This fitting joins the front of a lancing pen to its barrel and guides the lancet holder. Distances run back from its front face. A tip with a female M9 × 0.5 thread uses the first 5 mm, and a lock ring's thread the next 1.8 mm. The ring's plain 9.3 mm bore follows, to be braked by a 7.5 × 1 mm O-ring. The barrel, bored 9.2 mm with a 0.2 mm chamfer opening to 9.6 mm, starts at 9.5 mm. A plastic latch, bored 7.25 mm and 8.9 mm outside, starts at 16.5 mm and pushes forward with up to 80 N.

The holder's 7.1 mm socket rests at 4.4 mm. Its 3.15 mm stem, with a flat 1.225 mm from the axis, slides 8 mm forward until a 6 mm E-clip stops at 22.4 mm. A spring 4.4 mm across bears at 16.4 mm and shortens to 6 mm. The needle point, up to 33 mm ahead of the socket's rest, may stray 0.2 mm. Yearly need: 100,000.

So many diameters on one axis suit a single turned piece, here brass C360, gold plated because its thread shows when the tip is off.

The M9 thread is 6.8 mm long and runs out in the O-ring's groove, 7.7 mm in diameter and 1.3 mm wide, so one groove does both jobs. The barrel seat is 9.22 mm across and 7 mm long, knurled, with a lip that lies in the barrel's chamfer. The latch's spigot is 7.3 mm, 0.05 mm tight, and the shoulder in front of it takes the 80 N.

Inside, a 7.4 mm recess clears the socket by 0.15 mm, and its floor is the rear stop. The guide is 3.2 mm with a broached flat, and 12 mm long. With 0.05 mm of play the point strays about 0.17 mm. Behind it a 4.8 mm pocket, 6 mm deep, takes the squeezed spring and leaves a rim for the E-clip to stop on.

The model, in FreeCAD:

```python
"""Connector."""

import math
import FreeCAD as App
import Part
from FreeCAD import Vector

EDGE = 0.2
TIP_L = 31
RING_L = 3
BAND_L = 1.5
FRONT_M = 9
RELIEF_W = 1.3
RELIEF_H = 0.35
ENGAGED = 5
RING_THREAD_L = 1.8
GLAND_D = 7.7
BARREL_BORE = 9.2
LIP_H = 0.2
SEAT_L = 7
SPIGOT_D = 7.3
PLUG_TIGHT = 0.02  # the seats for barrel and latch are knurled; drawn plain
LEAD = 0.5
LANCET_L = 20.7
NEEDLE_L = 3.2
HOLDER_TRAVEL = 8
DEEPEST = 2.5
SOCKET_FLOOR = 1
GUIDE_D = 3.2
GUIDE_L = 12
GUIDE_FLAT = 1.25
GUIDE_MOUTH_D = 3.8
RECESS_D = 7.4
POCKET_D = 4.8
REBOUND_SPRING_FITTED = 14  # 0.7 N at rest, 1.3 N in the skin
CONNECTOR_X = TIP_L - ENGAGED
BARREL_X = TIP_L + RING_L + BAND_L
LANCET_X = HOLDER_TRAVEL - DEEPEST + NEEDLE_L
GUIDE_X = LANCET_X + LANCET_L + SOCKET_FLOOR
HOLDER_CLIP_X = GUIDE_X + GUIDE_L + REBOUND_SPRING_FITTED
CONNECTOR_END = HOLDER_CLIP_X - HOLDER_TRAVEL
LATCH_X = BARREL_X + SEAT_L
GUIDE_AT, SEAT_AT, SPIGOT_AT, CONNECTOR_L = (x - CONNECTOR_X for x in (GUIDE_X, BARREL_X, LATCH_X, CONNECTOR_END))
FRONT_THREAD_L = ENGAGED + RING_THREAD_L
PLUG_D = BARREL_BORE + PLUG_TIGHT
LIP_D = BARREL_BORE + 2 * LIP_H
CONNECTOR_REAR = [(SEAT_AT, LIP_D), (SEAT_AT + LIP_H, PLUG_D), (SPIGOT_AT - LEAD, PLUG_D), (SPIGOT_AT, PLUG_D - 2 * EDGE),
                  (SPIGOT_AT, SPIGOT_D), (CONNECTOR_L - LEAD, SPIGOT_D), (CONNECTOR_L, SPIGOT_D - 2 * EDGE)]
X_AXIS = Vector(1, 0, 0)


def threaded_end(d, length, relief_d):
    """The outline of a thread with its chamfer, and the groove that it runs out in."""
    return [(0, d - 2 * RELIEF_H), (RELIEF_H, d), (length, d), (length, relief_d), (length + RELIEF_W, relief_d), (length + RELIEF_W, d)]


def turned(*rows):
    """The area between the axis and an outline, revolved about the X axis."""
    points = [Vector(rows[0][0], 0, 0), *[Vector(x, d / 2, 0) for x, d in rows], Vector(rows[-1][0], 0, 0)]
    return Part.Face(Part.makePolygon(points + points[:1])).revolve(Vector(0, 0, 0), X_AXIS, 360)


def flatted(d, flat):
    """A round section with one flat, at that distance from its centre."""
    half_width = math.sqrt((d / 2) ** 2 - flat**2)
    start, end = Vector(0, -half_width, flat), Vector(0, half_width, flat)
    arc = Part.Arc(start, Vector(0, 0, -d / 2), end)
    return Part.Face(Part.Wire([arc.toShape(), Part.LineSegment(end, start).toShape()]))


# the thread runs out in the O-ring's groove
connector = turned(*threaded_end(FRONT_M, FRONT_THREAD_L, GLAND_D), (SEAT_AT, FRONT_M), *CONNECTOR_REAR)

# the recess clears the socket; its floor is the holder's rear stop
recess = turned((0, RECESS_D), (GUIDE_AT, RECESS_D), (GUIDE_AT, GUIDE_MOUTH_D), (GUIDE_AT + 1, GUIDE_MOUTH_D - 2))

# pocket for the rebound spring
pocket = Part.makeCylinder(POCKET_D / 2, CONNECTOR_L, Vector(GUIDE_AT + GUIDE_L, 0, 0), X_AXIS)

# guide; its flat keeps the holder from turning while the lancet's cover is twisted off
guide = flatted(GUIDE_D, GUIDE_FLAT).extrude(X_AXIS * CONNECTOR_L)

result = connector.cut(recess).cut(pocket).cut(guide).removeSplitter()
Part.show(result)
```
